Please design the fixed half of the waist hinge on a walking exoskeleton. Datum: the vertical hinge axis.

- Bar behind it: 60 mm high, 10 thick, its face 15 mm from the axis. Two rows of M5 threads, 47 mm apart at 10 mm pitch, with a 10 mm slot midway. From the far side the slot widens to 18 mm, 4 deep, for a sliding keeper plate with two M5 screws 30 mm apart. It must hold your part on the bar while the main screws are out for setting.
- Shaft: 15.04 mm, fixed in your part.
- Moving half: the same height, 1 mm below yours. It swings 15°. Its 5 mm stop pin enters your end face by 4 mm at 11.6 mm radius; a like pin in your end enters its groove. Angles about the axis, from outboard along the bar round towards its face: its pin runs from 10° to 25°, yours stands at 80°.

Hip torque reaches you as 90 N·m, tipping the part off the bar's upper or lower edge. One design must serve left and right. 40 a year.

The hinge must grip its shaft, stay on the bar during setting and resist 90 N·m. I mill it from 7075-T6 in one piece: a 30 mm barrel, 60 mm high like the bar, with a flange reaching 70 mm from the axis.

Six M5 screws at 20, 40 and 60 mm hold the flange. Tipping about the bar's edge gives the far row a 53.5 mm lever: 90 / 0.0535 / 3 = 560 N a screw. The flange tapers from the barrel and is pocketed to a 6 mm base, with 11 mm counterbores for the heads.

A key, 9.8 mm wide, slides in the slot. It is 6.2 mm high where the slot is 6 mm deep, so the keeper seats on the key and stays free to slide.

Both ends have a pin bore and a curved groove, so the block turns over for the other side. The groove leaves 1.55 mm to the shaft bore but only 0.85 mm outside, enough for a hinge that no motor drives.

The model, in FreeCAD:

```python
"""Hinge block."""

import math
import FreeCAD as App
import Part
from FreeCAD import Vector

WAIST_SWING = 15
CLEARANCE = {2: 2.4, 3: 3.4, 4: 4.5, 5: 5.5, 6: 6.6}  # ISO 273 medium
PIN_PRESS = 0.02
FINE_LEAD_IN = 0.3
BAR_HIGH = 60
BAR_ROW = 23.5
HINGE_R = 15
HINGE_LENGTH = 70
HINGE_BASE = 6
HINGE_POCKET, HINGE_COUNTERBORE = (14.5, 66, 32), 11  # from, to, high
HINGE_PIN, HINGE_PIN_R, HINGE_PIN_IN, GROOVE_ANGLE, GROOVE_DEEP = (5, 20), 11.6, 15, 190, 4.5
HINGE_SCREWS = [(x, y) for x in (20, 40, 60) for y in (-BAR_ROW, BAR_ROW)]
KEY_SCREWS = (30, 60)
KEY_WIDTH = 10
KEY_HIGH = 6.2
HINGE_SHAFT = 15
UP = Vector(0, 0, 1)


def sin(angle):
    return math.sin(math.radians(angle))


def cos(angle):
    return math.cos(math.radians(angle))


def polar(r, angle):
    return Vector(r * cos(angle), r * sin(angle), 0)


def at(spots, z):
    return [Vector(x, y, z) for x, y in spots]


def face(*curves):
    return Part.Face(Part.Wire([curve.toShape() for curve in curves]))


def upright(profile, y):
    """Stands an XY profile up in the XZ plane, at y."""
    placement = App.Placement(Vector(0, y, 0), App.Rotation(Vector(1, 0, 0), 90))
    return profile.transformed(placement.toMatrix())


def panel(x0, x1, y0, y1, z0, z1, r):
    box = Part.makeBox(x1 - x0, y1 - y0, z1 - z0, Vector(x0, y0, z0))
    return box.makeFillet(r, [e for e in box.Edges if e.BoundBox.ZLength > (z1 - z0) / 2])


def slot(x0, x1, width, z0, z1):
    r = width / 2
    a, b = Vector(x0, -r, z0), Vector(x1, -r, z0)
    c, d = Vector(x1, r, z0), Vector(x0, r, z0)
    profile = face(
        Part.LineSegment(a, b),
        Part.Arc(b, Vector(x1 + r, 0, z0), c),
        Part.LineSegment(c, d),
        Part.Arc(d, Vector(x0 - r, 0, z0), a),
    )
    return profile.extrude(Vector(0, 0, z1 - z0))


def arc_slot(r, start, end, width):
    inner, outer, middle = r - width / 2, r + width / 2, (start + end) / 2
    return face(
        Part.Arc(polar(outer, start), polar(outer, middle), polar(outer, end)),
        Part.Arc(polar(outer, end), polar(r, end) + polar(width / 2, end + 90), polar(inner, end)),
        Part.Arc(polar(inner, end), polar(inner, middle), polar(inner, start)),
        Part.Arc(polar(inner, start), polar(r, start) + polar(width / 2, start - 90), polar(outer, start)),
    )


def holes(shape, spots, out, d, depth):
    """Holes that enter at the spots, against the direction out."""
    for spot in spots:
        shape = shape.cut(Part.makeCylinder(d / 2, depth, spot, out * -1))
    return shape


def clear_holes(shape, spots, out, m, depth):
    return holes(shape, spots, out, CLEARANCE[m], depth)


def seat(shape, spots, out, d, depth, lead_in):
    """A bore with its lead-in."""
    for spot in spots:
        shape = shape.cut(Part.makeCone(d / 2 + lead_in, d / 2, lead_in, spot, out * -1))
    return holes(shape, [spot - out * lead_in for spot in spots], out, d, depth - lead_in)


def runs(path):
    """The straight runs (start, end) of a strip that passes round circles (x, y, radius); a positive radius turns left."""
    out = []
    for (x0, y0, r0), (x1, y1, r1) in zip(path, path[1:]):
        heading = math.degrees(math.atan2(y1 - y0, x1 - x0) - math.asin((r1 - r0) / math.hypot(x1 - x0, y1 - y0)))
        right = Vector(sin(heading), -cos(heading), 0)
        out.append((Vector(x0, y0, 0) + right * r0, Vector(x1, y1, 0) + right * r1))
    return out


HINGE_PIN_SPOT = polar(HINGE_PIN_R, 90 - GROOVE_ANGLE)


def hinge_half():
    """A barrel about Y with a tapering flange, a key on its back, a pocket and six counterbores.
    Each half's pin runs in the other's groove; both ends have hole and groove, so that it serves left and right."""
    floor, x, z = HINGE_BASE - HINGE_R, HINGE_PIN_SPOT.x, HINGE_PIN_SPOT.y
    groove = arc_slot(HINGE_PIN_R, GROOVE_ANGLE, GROOVE_ANGLE + WAIST_SWING, HINGE_PIN[0] + 0.1)
    start, end = runs([(HINGE_LENGTH, floor + 1, 0), (0, 0, HINGE_R)])[0]
    bottom, corner = Vector(0, -HINGE_R, 0), Vector(HINGE_LENGTH, -HINGE_R, 0)
    section = face(
        Part.LineSegment(bottom, corner),
        Part.LineSegment(corner, start),
        Part.LineSegment(start, end),
        Part.Arc(end, Vector(-HINGE_R, 0, 0), bottom),
    )
    half = upright(section, -BAR_HIGH / 2).extrude(Vector(0, BAR_HIGH, 0))
    half = half.cut(panel(*HINGE_POCKET[:2], -HINGE_POCKET[2] / 2, HINGE_POCKET[2] / 2, floor, HINGE_R, 4.2))
    half = holes(half, at(HINGE_SCREWS, HINGE_R), UP, HINGE_COUNTERBORE, HINGE_R - floor)
    half = half.fuse(slot(*KEY_SCREWS, KEY_WIDTH - 0.2, -HINGE_R - KEY_HIGH, -HINGE_R)).removeSplitter()
    half = clear_holes(half, at(HINGE_SCREWS, floor), UP, 5, HINGE_BASE)
    half = holes(half, [Vector(along, 0, floor) for along in KEY_SCREWS], UP, 5, HINGE_BASE + KEY_HIGH)
    for s in (1, -1):
        half = holes(half, [Vector(x, s * BAR_HIGH / 2, z)], Vector(0, s, 0), HINGE_PIN[0] - PIN_PRESS, HINGE_PIN_IN)
        half = half.cut(upright(groove, s * BAR_HIGH / 2).extrude(Vector(0, -s * GROOVE_DEEP, 0)))
    return half


part = hinge_half()
for s in (1, -1):
    part = seat(part, [Vector(0, s * BAR_HIGH / 2, 0)], Vector(0, s, 0), HINGE_SHAFT, BAR_HIGH / 2, FINE_LEAD_IN)

result = part
Part.show(result)
```
